Inside a baby toy a 126 g steel ballast lies in a plastic bowl. This part holds it down and also ties the bowl to the toy's rear shell. Datum: top of the ballast, under the axle's middle; x along the axle, y rearward, z up; mm.

- Ballast: 30 wide, from y −19.3 to 16.9. A slot in its middle, 6 wide and back to y −12, clears the bowl's front boss.
- Bowl bosses for 2.6 screws from above: x 0, at y −15 and y 19.9. Their tops are 0.3 below the ballast's top.
- Two upright plastic eyes, 2.4 thick, have their front faces at y 17.1. M2.5 × 6 screws come through them from behind at x ±8.1, z 4.9, end 2.1 beyond those faces, and must find a thread here. No loose nuts: nobody can reach them.
- A drop puts 400 N on the ballast, in any direction.
- Needed: 200,000 a year.

One piece can be both lid and nuts if it is sheet steel: 1 mm galvanised strip, run through a progressive die.

The flat part covers the ballast's full 30 mm width. A tail 7.2 mm wide runs between the eyes to the rear boss. Because both bosses end 0.3 mm low, their screws pull the lid onto the steel and leave no play.

Two tabs, 6 mm wide, turn up against the eyes' front faces. Plain 1 mm sheet would give an M2.5 screw only 2.2 turns of thread. So a collar is drawn forward from each tab and tapped over 2 mm, which gives 4.4 turns. The collar is only 3.0 mm across, because its steel must come out of the hole, which yields at most 4.2 mm³. Round the 2.3 mm bore for a forming tap it takes 2.9 mm³; a collar 3.5 mm across would need 5.5 mm³ and couldn't reach that height. If the two screws took the whole 400 N, each would see 200 / 3.4 = 59 MPa.

Gaps of 1.5 mm between tail and tabs let the tabs bend cleanly, on an inside radius of 0.8 mm.

CAD program (CadQuery, mm):

```python
"""Retainer. A lid on the weight, whose two upturned tabs are the nuts of the rear screws. z = 0 on the weight."""

import cadquery as cq

SHELL_HOLE = 2.9
BOSS_D = 5.2
PLATE_T = 3
PLATES = 10
WEIGHT_W = PLATES * PLATE_T
WEIGHT_TOP = -13.3
WEIGHT_BACK = 16.9
END_GAP = 0.2
POCKET_BACK = WEIGHT_BACK + END_GAP
CLAMP_YS = (-15, POCKET_BACK + BOSS_D / 2 + END_GAP)
EYE_R = 3
REAR_EYE_X = 8.1
BOWL_SCREW = 2.5
NUT_COLLAR, NUT_COLLAR_D = 1, 3  # height and outside diameter; the hole yields too little steel for 3.5 across
RETAINER_T, RETAINER_BEND, RETAINER_CORNER, RETAINER_EDGE, TAB_ROOT_Y, TAB_RELIEF = 1, 0.8, 0.6, 2.8, 14, 1.5
PAD_Z = 4
BOARD_SCREW_Y = 12.4

EYE_Z = PAD_Z - BOARD_SCREW_Y


def retainer_outline():
    """Half the flat part, from the front to the rear; the tail passes between the tabs."""
    front, rear, wide, tail = CLAMP_YS[0] - RETAINER_EDGE, CLAMP_YS[1] + RETAINER_EDGE, WEIGHT_W / 2, REAR_EYE_X - EYE_R - TAB_RELIEF
    return [(wide, front), (wide, TAB_ROOT_Y), (tail, TAB_ROOT_Y), (tail, rear)]


knee_y, tab_top = POCKET_BACK - RETAINER_T - RETAINER_BEND, EYE_Z + EYE_R - WEIGHT_TOP
knee_z = RETAINER_T + RETAINER_BEND
tab = (
    cq.Workplane("YZ")
    .moveTo(TAB_ROOT_Y, 0)
    .lineTo(knee_y, 0)
    .tangentArcPoint((POCKET_BACK, knee_z), relative=False)
    .lineTo(POCKET_BACK, tab_top)
    .lineTo(POCKET_BACK - RETAINER_T, tab_top)
    .lineTo(POCKET_BACK - RETAINER_T, knee_z)
    .tangentArcPoint((knee_y, RETAINER_T), relative=False)
    .lineTo(TAB_ROOT_Y, RETAINER_T)
    .close()
    .extrude(EYE_R, both=True)
    .faces(">Z")
    .edges("|Y")
    .fillet(RETAINER_CORNER)
)
# a collar, tapped M2.5
eye = cq.Workplane("XZ", origin=(0, POCKET_BACK, EYE_Z - WEIGHT_TOP))
tab = tab.union(eye.circle(NUT_COLLAR_D / 2).extrude(RETAINER_T + NUT_COLLAR))
tab = tab.cut(eye.circle(BOWL_SCREW / 2).extrude(RETAINER_T + NUT_COLLAR))

half = retainer_outline()
retainer = (
    cq.Workplane("XY")
    .polyline(half + [(-x, y) for x, y in half[::-1]])
    .close()
    .extrude(RETAINER_T)
    .edges("|Z")
    .filter(lambda e: abs(e.Center().x) > REAR_EYE_X + EYE_R or e.Center().y > TAB_ROOT_Y + RETAINER_EDGE)
    .fillet(RETAINER_CORNER)
    .faces(">Z")
    .workplane(origin=(0, 0, 0))
    .pushPoints([(0, y) for y in CLAMP_YS])
    .hole(SHELL_HOLE)
)
for x in (-REAR_EYE_X, REAR_EYE_X):
    retainer = retainer.union(tab.translate((x, 0, 0)))

result = retainer
```
